Top member of a welded floor beam on which a heavy carriage travels. Each piece covers a third of a 4,725 mm beam: 1,575 mm, a length that our mill machines in one set-up. We need 72 a year, for left and right beams alike.

Measured from the rail's centreline and one end of the piece:
- Below: a 20 mm upright web on the centreline.
- Rail: 45 wide, M12 screws every 105, the first at 52.5.
- Rack, on one beam only: 29 square, back face 62 toward the track's middle, M8 screws at 71, every 225 from 112.5.
- Sheet cover: its lip lies against the underside, M6 screws from below, 70 outward, every 315 from 157.5.
- M20 levelling screws underneath, 55 outward, at 393.75 and 1,181.25, turned from above.
- Room: 90 outward, 105 inward.
- One runner block presses with 30 kN or lifts with 8 kN; the rack pushes with 8 kN.
- Rail and rack must stay parallel after welding.

The rail and rack have to keep their distance although the beam is welded, so their seats are cut last. The piece is sawn from S355 flat bar, welded in, stress-relieved, and only then milled and drilled.

It is 170 wide and 24 thick at the seats. A land 4 high runs along it from 22.5 to 62 off the centreline. The rail is pushed against one edge and the rack against the other, so a single milled land sets both.

All threads go right through the piece. The rail's M12 row stands over the web, so there drill and tap run on about 10 mm into the web, and leave 4 mm of it on either side. The 24 mm gives the M12 rail screws a full seat against the 8 kN lift. Two 25 mm holes let the M20 levelling screws and their key pass.

Every screw pitch divides 1,575 evenly, so the rows run on across the joints. The holes are symmetrical end to end, and the piece turned round fits the opposite beam. The rack's threads simply stay empty there.

CAD program (CadQuery, mm):

```python
"""Track cap."""

import cadquery as cq

BED_LENGTH = 4725
BEAM_Y = 470
CAP_W = 170
CAP_T = 24
TIE_PITCH = BED_LENGTH / 6
CAP_L, LAND_H = BED_LENGTH / 3, 4  # caps are milled after welding, in lengths that one set-up covers
JACK_OFF = 55
JACK_ACCESS = 25
COVER_PITCH = 315
COVER_SCREW_Y = 540
GUIDE_WIDTH, GUIDE_PITCH, GUIDE_SCREW = 45, 105, 12  # ISO 12090 size 45, long flanged block
RACK_MODULE = 3
RACK_SIDE = 29
RACK_HOLE = 17
X_RACK_Y = -382
X_RACK_PITCH = 225
RACK_BACK = RACK_SIDE - RACK_MODULE


def row(length, pitch):
    """Evenly spaced places along a length, the first half a pitch in."""
    return [pitch * (k + 0.5) for k in range(round(length / pitch))]


def spots(pitch, y):
    """A row of points along the cap at this y."""
    return [(x, y) for x in row(CAP_L, pitch)]


CAP_LAND = (GUIDE_WIDTH / 2, BEAM_Y + X_RACK_Y - RACK_BACK)

# Either beam takes rail, rack and cover; the levelling screws and their key pass the large holes.
result = (
    cq.Workplane("XY", origin=(0, 0, CAP_T))
    .moveTo(CAP_L / 2, 0)
    .rect(CAP_L, CAP_W)
    .extrude(-CAP_T)
    .moveTo(CAP_L / 2, sum(CAP_LAND) / 2)
    .rect(CAP_L, CAP_LAND[1] - CAP_LAND[0])
    .extrude(LAND_H)
    .pushPoints(spots(GUIDE_PITCH, 0))
    .hole(GUIDE_SCREW)
    .pushPoints(spots(X_RACK_PITCH, BEAM_Y + X_RACK_Y - RACK_HOLE))
    .hole(8)
    .pushPoints(spots(COVER_PITCH, BEAM_Y - COVER_SCREW_Y))
    .hole(6)
    .pushPoints(spots(TIE_PITCH, -JACK_OFF))
    .hole(JACK_ACCESS)
)
```
